Compartment for the dust bag at the top of a robot vacuum's station. A motor below sucks air through the bag, so the walls see 20 kPa and the closed lid presses down with about 500 N. In mm: x from the centre line to the right, as seen from the front, y rearward from the parked robot's centre, z from the ground.

- Housing: open at z 305, 275 x 160 outside, from y 162 to 322; front bowed to radius 420, corners 22 in front and 6 behind. Walls 2.2, but the front's inner face lies 4.1 behind its outside, as a panel is let in there. The rear wall has notches for the hinge at x ±80, 41.4 wide and 2.8 deep. Bosses at z 177: (-108, 202), (52, 202), (20, 296).
- Bag: 2 l, with a stiff upright collar 64 wide, 2.7 thick at its foot and 4 at its top, lifted out upward. A lever switch must sense it; its lead leaves through a 4 mm silicone seal in the floor.
- Dusty air enters from the right by a 32 pipe at y 255, z 262. That pipe's riser stands at x 108. A foam gasket, 3.5 thick, seals the inlet's wall to the bag's collar.
- Motor inlet: rubber face at z 162.4, axis (-68, 255). A foam filter, 88 x 80 x 10, protects it.
- Lid: 3 mm hinge pins at x ±80, y 325.5, z 305.4; magnets 6 x 3 at (±45, 175.5), on whose seats it rests. A foam gasket, 6 wide and 3 thick, lies round the tub's mouth.
- 50,000 yearly.

Suction sets the walls. The long one is about 197 x 125 mm. Taken as held at its edges, it sees 0.47 x 0.02 x 125² / 3² = 16 MPa at 3 mm, fair for ABS. At 2.2 mm it would be 30 MPa and bend more than twice as far. So the tub has 3 mm walls and corners of large radius. I use the V0 grade, as mains parts lie below.

A 2 mm deck round the rim closes the housing, with 0.3 mm of play. It carries magnet seats and the fixed hinge knuckles, so lid and tub line up within one piece.

Alone, the deck would be too weak at the magnet seats. The lid rests on them and on its hinge, so the two seats take 500 x 79 / 150 = 263 N, 9.5 mm outside the tub's wall. The tub's middle lies at x -22.5, so the left seat gets about 263 x 67.5 / 90 = 197 N of it. Spread over 28 mm of deck, that would be 6 x 197 x 9.5 / (28 x 2²) = 100 MPa, and ABS yields at about 40. So a web under each seat runs back to the tub's wall, 30 mm deep and 1.5 mm thick, which the draft thins to 0.87 at its lower edge. Taken as thin as that throughout, the left one with the deck sees 6 x 197 x 9.5 / (0.87 x 32²) = 13 MPa. Its foot presses on the tub's wall with 197 x 9.5 / 30 = 62 N. Spread over 60 mm of that wall, 125 high, this adds at most 6 x 62 x 30 x 95 / (125 x 60 x 3²) = 16 MPa to the suction's 16. A web only 15 mm deep would press twice as hard, on half that width: it would add 6 x 125 x 15 x 110 / (125 x 30 x 3²) = 37, and the wall could yield.

Two rails at the right wall guide the bag's collar down in front of the inlet. The switch has a seat at its foot. In the floor, a frame holds the foam over a grille. The neck below ends at 161.4, so it sinks 1 mm into the motor's rubber and seals.

It's injection moulded; a slide forms the inlet and two side pins the hinge holes.

CAD program (CadQuery, mm):

```python
"""Bag chamber."""

import math
import cadquery as cq

SIDES = (1, -1)  # the two sides of a centre line
DRAFT = 0.6
WALL = 2.2
RIB = 1.5
CORNER_R, ROOT_R = 1.1, 0.6  # inside corners between walls, and at the roots of ribs
CLEAR = 3.2
PRESS = 0.04  # the core of a knurled pin or shaft is this much larger than its moulded hole
PLAY = 0.2


def both(*places):
    """Each place, and its twin across the centre line."""
    return [(side * x, y) for x, y in places for side in SIDES]


def slope(angle):
    return math.tan(math.radians(angle))


SWITCH_PITCH = 6.5
SWITCH_PILOT = 1.55
STATION_X, STATION_Y, BOW_R, FRONT_R, REAR_R = 137.5, (162, 322), 420, 22, 6
TOP_Z = 305
PANEL_T = 1.9
HINGE_Y = 325.5
HINGE_Z = 305.4
HINGE_X = 80
HINGE_R = 3.3
HINGE_PIN = 3
KNUCKLE_W = 20
MAGNETS = both((45, 175.5))
MAGNET = (6, 3)
SUCTION_AT = (-68, 255)
SHROUD_Z = 164
NECK_D = 60
RISER_AT = (108, 255)
RISER_D = 32
CHAMBER_X, CHAMBER_Y, CHAMBER_Z, CHAMBER_T, BAG_INLET_Z = (-123, 78), (186, 307), 177, 3, 262  # the walls bear 20 kPa of suction
CHAMBER_SCREWS = [(-108, 202), (52, 202), (20, 296)]
BAG_SWITCH_AT = (64.25, 255)
COLLAR_W = 64
BAG_LEAD_AT = (BAG_SWITCH_AT[0] - 11, BAG_SWITCH_AT[1])


def plate(width, depth, r):
    return cq.Sketch().rect(width, depth).vertices().fillet(r)


def Pad(x0, x1, y0, y1, z0, z1):
    """A rectangle extruded from z0 to z1; it narrows toward z1 by the draft."""
    return (
        cq.Workplane("XY", origin=((x0 + x1) / 2, (y0 + y1) / 2, z0))
        .rect(abs(x1 - x0), abs(y1 - y0))
        .extrude(z1 - z0, taper=DRAFT)
    )


def Turned(at, *profile):
    """A profile of (radius, height) revolved about the vertical through a place."""
    return (
        cq.Workplane("XZ", origin=(at[0], at[1], 0))
        .polyline(profile)
        .close()
        .revolve(360, (0, 0, 0), (0, 1, 0))
    )


def Peg(at, d, z0, z1):
    """A round post, d across at z0 and drafted toward z1."""
    return Turned(at, (0, z0), (d / 2, z0), (d / 2 - abs(z1 - z0) * slope(DRAFT), z1), (0, z1))


def Cored(at, d, mouth, end, lead, land=2.7):
    """A deep hole whose core pin is drafted from the mouth down to a straight land that grips."""
    flare = (mouth - end - land) * slope(1)
    return Turned(
        at,
        (0, mouth),
        (d / 2 + flare + lead, mouth),
        (d / 2 + flare, mouth - lead),
        (d / 2, end + land),
        (d / 2, end),
        (0, end),
    )


def switch_seat(at, z0, z1):
    """A pedestal for a microswitch that lies on z1, with a pin for one of its holes; a screw takes the other. z0 is the floor below it."""
    half, pin_r, screw_r = SWITCH_PITCH / 2, 1.5, 2.3
    lean = (screw_r - pin_r) / SWITCH_PITCH
    across = math.sqrt(1 - lean**2)
    pedestal = (
        cq.Workplane("XY", origin=(at[0], at[1], z0))
        .moveTo(screw_r * across, -half + screw_r * lean)
        .lineTo(pin_r * across, half + pin_r * lean)
        .threePointArc((0, half + pin_r), (-pin_r * across, half + pin_r * lean))
        .lineTo(-screw_r * across, -half + screw_r * lean)
        .threePointArc((0, -half - screw_r), (screw_r * across, -half + screw_r * lean))
        .close()
        .extrude(z1 - z0, taper=DRAFT)
    )
    pin = Turned((at[0], at[1] + half), (0, z1), (0.95, z1), (0.95, z1 + 2.6), (0.6, z1 + 3.2), (0, z1 + 3.2))
    return pedestal.union(pin)


def station_plan(inset, front, z0, z1):
    """The outline at the top of the housing, as a plate. front: another inset for the bowed face."""
    x, rear, bow = STATION_X - inset, STATION_Y[1] - inset, BOW_R - front
    corner = STATION_Y[0] + BOW_R - math.sqrt(bow**2 - x**2)
    return (
        cq.Workplane("XY", origin=(0, 0, z0))
        .moveTo(-x, rear)
        .lineTo(-x, corner)
        .threePointArc((0, STATION_Y[0] + front), (x, corner))
        .lineTo(x, rear)
        .close()
        .extrude(z1 - z0)
        .edges("|Z").edges(">Y").fillet(max(REAR_R - inset, 2.5))
        .edges("|Z").edges("<Y").fillet(FRONT_R - inset)
    )


PANEL_WALL = PANEL_T + PLAY + 2  # the front wall lies behind the panel


def chamber_block(grow, z0, z1):
    """The outline of the chamber, grown and extruded from z0 to z1 with draft."""
    width, depth = CHAMBER_X[1] - CHAMBER_X[0], CHAMBER_Y[1] - CHAMBER_Y[0]
    return (
        cq.Workplane("XY", origin=(sum(CHAMBER_X) / 2, sum(CHAMBER_Y) / 2, z0))
        .placeSketch(plate(width + 2 * grow, depth + 2 * grow, 14 + grow))
        .extrude(z1 - z0, taper=DRAFT)
    )


CHAMBER_FLOOR = CHAMBER_Z + CHAMBER_T
COLLAR_X = (CHAMBER_X[1] - 7.7, CHAMBER_X[1] - 5)
FOAM = (88, 80, 8)


def make_bag_chamber():
    """The tub for the bag, with the deck that closes the housing and the fixed half of the hinge"""
    # deck and tub
    chamber = station_plan(WALL + 0.3, PANEL_WALL + 0.3, TOP_Z - 2, TOP_Z)
    chamber = chamber.union(chamber_block(CHAMBER_T - 2, TOP_Z - 2, CHAMBER_Z))
    root = cq.selectors.BoxSelector(
        (CHAMBER_X[0] - 2, CHAMBER_Y[0] - 2, TOP_Z - 2.1),
        (CHAMBER_X[1] + 2, CHAMBER_Y[1] + 2, TOP_Z - 1.9),
        boundingbox=True,
    )
    chamber = chamber.edges(root).fillet(CORNER_R)
    room = chamber_block(-2, TOP_Z, CHAMBER_FLOOR).faces("<Z").edges().fillet(CHAMBER_T / 2)
    chamber = chamber.cut(room)

    # suction neck
    x, y = SUCTION_AT
    neck_end = SHROUD_Z - 2.6
    thinner = (CHAMBER_Z - neck_end) * slope(DRAFT)
    neck = Turned(
        SUCTION_AT,
        (NECK_D / 2, CHAMBER_Z),
        (NECK_D / 2 - thinner, neck_end),
        (NECK_D / 2 - 2.2 + thinner, neck_end),
        (NECK_D / 2 - 2.2, CHAMBER_Z),
    )
    root = cq.selectors.BoxSelector(
        (x - NECK_D / 2 - 1, y - NECK_D / 2 - 1, CHAMBER_Z - 0.1),
        (x + NECK_D / 2 + 1, y + NECK_D / 2 + 1, CHAMBER_Z + 0.1),
        boundingbox=True,
    )
    chamber = chamber.union(neck).edges(root).fillet(ROOT_R)

    # frame of the motor filter
    filter_floor = cq.Workplane("XY", origin=(x, y, CHAMBER_FLOOR))
    frame = filter_floor.placeSketch(plate(FOAM[0] + 2 * RIB, FOAM[1] + 2 * RIB, FOAM[2] + RIB)).extrude(3)
    frame = frame.cut(filter_floor.placeSketch(plate(*FOAM)).extrude(3))
    chamber = chamber.union(frame)

    # grille
    under = cq.Workplane("XY", origin=(x, y, CHAMBER_Z))
    slots = under.rarray(6, NECK_D / 2 + 1, 8, 2).rect(4, NECK_D / 2 - 1).extrude(CHAMBER_T)
    grille = under.circle(NECK_D / 2 - 3).extrude(CHAMBER_T).intersect(slots)
    chamber = chamber.cut(grille)

    for side in SIDES:  # rails for the bag's collar
        edge = RISER_AT[1] + side * (COLLAR_W / 2 + 1.4)
        back, top = COLLAR_X[0] - 3.2, BAG_INLET_Z + 10
        web = Pad(back, CHAMBER_X[1] - 1.35, edge - side, edge + side * 2.2, CHAMBER_FLOOR, top)
        lip = Pad(back, COLLAR_X[0] - 0.05, edge - side * 5, edge + side * 2.2, CHAMBER_FLOOR, top)
        chamber = chamber.union(web.union(lip))

    inlet = (
        cq.Workplane("YZ", origin=(CHAMBER_X[1] - 4, RISER_AT[1], BAG_INLET_Z))
        .circle((RISER_D + 0.1) / 2)
        .extrude(6)
    )
    chamber = chamber.cut(inlet)

    floor = cq.Workplane("XY", origin=(0, 0, CHAMBER_Z))
    chamber = chamber.cut(floor.pushPoints(CHAMBER_SCREWS).circle(CLEAR / 2).extrude(CHAMBER_T))

    # bag switch
    seat_z = CHAMBER_FLOOR + 2
    screw_at = (BAG_SWITCH_AT[0], BAG_SWITCH_AT[1] - SWITCH_PITCH / 2)
    chamber = (
        chamber.union(switch_seat(BAG_SWITCH_AT, CHAMBER_FLOOR, seat_z))
        .union(Peg(screw_at, 4.4, CHAMBER_Z, CHAMBER_Z - 1.5))
        .cut(Cored(screw_at, SWITCH_PILOT, seat_z, seat_z - 5, 0.2))
        .cut(floor.pushPoints([BAG_LEAD_AT]).circle(3.4 / 2).extrude(CHAMBER_T))
    )

    for x, y in MAGNETS:
        # this web leads the lid's load to the tub's wall
        web = Pad(x - RIB / 2, x + RIB / 2, y - MAGNET[0] / 2, CHAMBER_Y[0], TOP_Z - 2, TOP_Z - 32)
        chamber = (
            chamber.union(Peg((x, y), MAGNET[0] + 3, TOP_Z - 2, TOP_Z - MAGNET[1] - 1.6))
            .union(web)
            .cut(Cored((x, y), MAGNET[0] + 0.1, TOP_Z, TOP_Z - MAGNET[1] - 0.1, 0.3))
        )

    # hinge
    half = KNUCKLE_W / 4 - 0.1
    for x, _ in both((HINGE_X - KNUCKLE_W * 0.75 - 0.1, 0), (HINGE_X + KNUCKLE_W * 0.75 + 0.1, 0)):
        lug = cq.Workplane("XY", origin=(x - half, STATION_Y[1] - 4, HINGE_Z - 2.8)).box(
            2 * half, HINGE_Y - STATION_Y[1] + 4, TOP_Z - HINGE_Z + 2.8, centered=False
        )
        knuckle = cq.Workplane("YZ", origin=(x - half, HINGE_Y, HINGE_Z)).circle(HINGE_R).extrude(2 * half)
        chamber = chamber.union(lug).union(knuckle)
    pin = (
        cq.Workplane("YZ", origin=(-STATION_X, HINGE_Y, HINGE_Z))
        .circle((HINGE_PIN - PRESS) / 2)
        .extrude(2 * STATION_X)
    )
    return chamber.cut(pin)


result = make_bag_chamber()
```
